- Hinged cover of a heated shaker. It carries a hot plate above the samples.
- Datum: hinge axis, lid shut; x right, y to the rear, z up, in mm.
- Hinges at x ±54, 22 wide: M3 screws 6.5 either side, y −7.5, seat at z 3.5.
- Hot plate: 190 × 153 × 3, middle at y −102.5, underside at z 27, on 2 thick insulating washers. Seven M3 screws: x ±86 at 0 and ±68 from its middle, and x 0 at +68. It runs at 85 °C; a cut-out opens at 100 °C.
- Moving load below: x ±109, y −185 to −31, up to z 8.
- Base: deck at z −24, 258 wide; a ridge behind it up to z −8. The lid rests on 3 thick cushions at (±110, −195), and stops against the ridge at 98° open.
- A cable leaves at x 20. Its clip is screwed on with a 2.9 tapping screw at (−28, −20.5), z 31. A hinge cover is screwed on with M2.5 at (±39, −6), z −4.
- 2,000 a year.

Heat settles the material: flame-retardant polycarbonate stays stiff to 120 °C, 20 K above the cut-out. The lid is one moulding with 2.5 mm walls. Sides and front lean 11° and 6°, which also frees it from the mould.

Seven bosses end at z 32 and take pressed-in threaded inserts for the hot plate, since it may be removed for service. The hinges and their cover have inserts too.

Two hollow posts carry the cushions. They stand at the front corners, outside the moving load, and a gusset ties each to the front wall. They are cored to 6 mm inside 9 mm, to avoid sink marks.

When the lid is thrown open, its rear wall hits the ridge. Webs behind each hinge carry that load from the wall to the hinge screws. Low ribs, 3 mm high under the top, run across and down the sides. The rim steps up at the rear to clear the ridge, with notches for hinges and cable. Three pockets line the front wall.

CAD program (build123d, mm):

```python
"""Lid."""

from math import copysign, cos, radians, tan
from build123d import *

PORT_AT = (20, 112.7)
HINGE_Y = 103
LID_WALL, LID_RIM, LID_TOP, LID_HALF, LID_FRONT, LID_REAR = 2.5, -23, 41, 128, -213, 6.5
LID_LEANS = (11, 6, 1)  # sides, front, rear
LID_CORNER_R, LID_TOP_R, LID_REAR_R = 30, 20, 10
LID_EDGE = [(-5, LID_RIM), (3, -3.5)]  # the rim climbs over the ridge
LID_POSTS = [(-110, -195), (110, -195)]
POST_D = 9
BUMPER_END = 3
POCKETS_HALF, POCKETS_Y, POCKET_RIB = 78, -194, 1.5
RIB_T, RIB_H, GUSSET_Z = 1.5, 3, -7
LID_STUDS, STUD_D, STUD_Z = [(-29.5, -182), (29.5, -182)], 5, 25  # they guide the plate's front edge
LID_PLATE = (190, 153, 3)
LID_PLATE_Y = -102.5
LID_PLATE_Z = 27
LID_PLATE_SCREWS = [(x, y) for x in (-86, 86) for y in (-68, 0, 68)] + [(0, 68)]
LID_WASHER = (8, 3.2, 2)  # keeps the hot plate off its bosses
COVER_WALL = 2
COVER_Z = -6
COVER_SCREWS = [(-39, -6), (39, -6)]
HINGE_XS = (-54, 54)
HINGE_L = 22
HINGE_BARREL = 7
HINGE_PITCH = 13
HINGE_REACH = 7.5
HINGE_WEBS = 26
FIXED_SCREWS = [(x + s * HINGE_PITCH / 2, HINGE_Y + HINGE_REACH) for x in HINGE_XS for s in (-1, 1)]
MOVING_SCREWS = [(x, -HINGE_REACH) for x, _ in FIXED_SCREWS]
BOSS_OUTSIDE = 6.5
BOSS_PILOT = 2.4
CLIP_BOSS_L = 7.5
LID_CLIP = (-28, -20.5)


def slope(angle):
    return tan(radians(angle))


def at(z, points):
    return [Location((x, y, z)) for x, y in points]


def across(outline, half=200):
    """A side profile (y, z), drawn out along x."""
    with BuildPart() as prism:
        with BuildSketch(Plane.YZ):
            Polygon(*outline, align=None)
        extrude(amount=half, both=True)
    return prism.part


def tapered(half, front, rear, z0, z1, leans, inset):
    """A box whose sides, front and rear lean in above z0; inset moves these four faces inward."""
    side_in, front_in, rear_in = ([inset / cos(radians(a)) + h * slope(a) for h in (0, z1 - z0)] for a in leans)
    with BuildPart() as box:
        with BuildSketch(Plane.XZ):
            Polygon((side_in[0] - half, z0), (half - side_in[0], z0), (half - side_in[1], z1), (side_in[1] - half, z1), align=None)
        extrude(amount=300, both=True)
        add(across([(front + front_in[0], z0), (rear - rear_in[0], z0), (rear - rear_in[1], z1), (front + front_in[1], z1)]), mode=Mode.INTERSECT)
    return box.part


def pin(d, length, draft=0.5):
    """A drafted boss or core pin along +z, d across at z = 0; a negative draft narrows it."""
    return Solid.make_cone(d / 2, d / 2 + length * slope(draft), length)


def lid_form(inset):
    """The lid's outside, or the room within it."""
    with BuildPart() as form:
        add(tapered(LID_HALF, LID_FRONT, LID_REAR, LID_RIM, LID_TOP - inset, LID_LEANS, inset))
        fillet([e for e in form.edges() if e.center().Y < LID_PLATE_Y * 1.5 and LID_RIM + 1 < e.center().Z < LID_TOP / 2], LID_CORNER_R - inset)
        fillet([e for e in form.faces().sort_by(Axis.Z)[-1].edges() if e.center().Y < -20], LID_TOP_R - inset)
        fillet([e for e in form.faces().sort_by(Axis.Y)[-1].edges() if e.center().Z > LID_RIM + 1], LID_REAR_R - inset)
    return form.part


def below_lid():
    return across([(-300, -80), (80, -80), (80, LID_EDGE[1][1]), *LID_EDGE[::-1], (-300, LID_RIM)])


boss_z, post_z = LID_PLATE_Z + LID_PLATE[2] + LID_WASHER[2], LID_RIM - 1 + BUMPER_END
plate_bosses = at(boss_z, [(x, y + LID_PLATE_Y) for x, y in LID_PLATE_SCREWS])
bosses = [(plate_bosses, 7.5, 4), (at(HINGE_BARREL / 2, MOVING_SCREWS), 7, 4), (at(COVER_Z + COVER_WALL, COVER_SCREWS), 6.5, 3.5),  # for heat-set inserts
          (at(LID_TOP - LID_WALL - CLIP_BOSS_L, [LID_CLIP]), BOSS_OUTSIDE, BOSS_PILOT), (at(STUD_Z, LID_STUDS), STUD_D, 2)]
with BuildPart() as ribs:
    for y in (LID_PLATE_Y, -HINGE_REACH):
        with BuildSketch(Plane.XY.offset(LID_RIM + 2)):
            with Locations((0, y)):
                Rectangle(2 * LID_HALF, RIB_T - 0.5)
        extrude(amount=LID_TOP - LID_RIM, taper=-0.5)
    with BuildSketch(Plane.XZ) as clear:  # leaves only the ribs' strips along the walls
        Polygon((3 - LID_HALF, LID_RIM), (LID_HALF - 3, LID_RIM), (LID_HALF - 20, LID_TOP - LID_WALL - RIB_H), (20 - LID_HALF, LID_TOP - LID_WALL - RIB_H), align=None)
        fillet(clear.vertices().group_by(Axis.Y)[-1], LID_TOP_R)
    extrude(amount=300, both=True, mode=Mode.SUBTRACT)
with BuildPart() as room:
    add(lid_form(LID_WALL))
    add(ribs.part, mode=Mode.SUBTRACT)
    with BuildSketch(Plane.XY.offset(HINGE_BARREL / 2)):  # webs take the stop's load from the rear wall to the hinges
        with Locations(*[(x, 1 - HINGE_REACH) for x in HINGE_XS]):
            Rectangle(HINGE_WEBS, 2.2, align=(Align.CENTER, Align.MIN))
            with GridLocations(HINGE_WEBS, 0, 2, 1):
                Rectangle(RIB_T, 20, align=(Align.CENTER, Align.MIN))
        with Locations(*[(x + copysign(4.3, x), y - 0.8) for x, y in COVER_SCREWS]):
            Rectangle(4, 4.4)
    extrude(amount=LID_TOP, taper=-0.5, mode=Mode.SUBTRACT)
    with BuildSketch(Plane.XY.offset(LID_RIM)):
        with Locations((0, POCKETS_Y)):
            Rectangle(2 * POCKETS_HALF, 30, align=(Align.CENTER, Align.MAX))
    extrude(amount=LID_TOP - LID_RIM, taper=-0.5, mode=Mode.SUBTRACT)
    with Locations(at(post_z, LID_POSTS)):
        add(pin(POST_D, LID_TOP - post_z), mode=Mode.SUBTRACT)
    with BuildSketch(Plane.XY.offset(GUSSET_Z)):  # a gusset ties each post to the front wall
        with Locations(*LID_POSTS):
            Rectangle(RIB_T - 0.3, 20, align=(Align.CENTER, Align.MAX))
    extrude(amount=LID_TOP - GUSSET_Z, taper=-0.5, mode=Mode.SUBTRACT)
    for places, outside, _ in bosses:
        with Locations(places):
            add(pin(outside, 45), mode=Mode.SUBTRACT)
with BuildPart() as cores:
    pitch = (2 * POCKETS_HALF - POCKET_RIB) / 3
    with BuildSketch(Plane.XY.offset(LID_RIM)):
        with Locations((0, POCKETS_Y - POCKET_RIB)), GridLocations(pitch, 0, 3, 1):
            Rectangle(pitch - POCKET_RIB, 30, align=(Align.CENTER, Align.MAX))
    extrude(amount=LID_TOP - LID_RIM, taper=0.5)
    with Locations(at(post_z, LID_POSTS)):
        add(pin(POST_D - 3, 54, -0.5))
    for places, _, inside in bosses:
        with Locations(places):
            add(pin(inside, 8.5 * inside, -0.5))
    add(lid_form(LID_WALL), mode=Mode.INTERSECT)
with BuildPart() as lid:
    add(lid_form(0))
    add([room.part, cores.part, below_lid()], mode=Mode.SUBTRACT)
    with BuildSketch(Plane.XZ.offset(-LID_REAR - 1)):  # notches for the hinges and the cable
        with Locations(*[(x, -5) for x in (*HINGE_XS, PORT_AT[0])]):
            Trapezoid(HINGE_L + 2.2, 23, 89, align=(Align.CENTER, Align.MIN))
    extrude(amount=5, mode=Mode.SUBTRACT)

result = lid.part
```
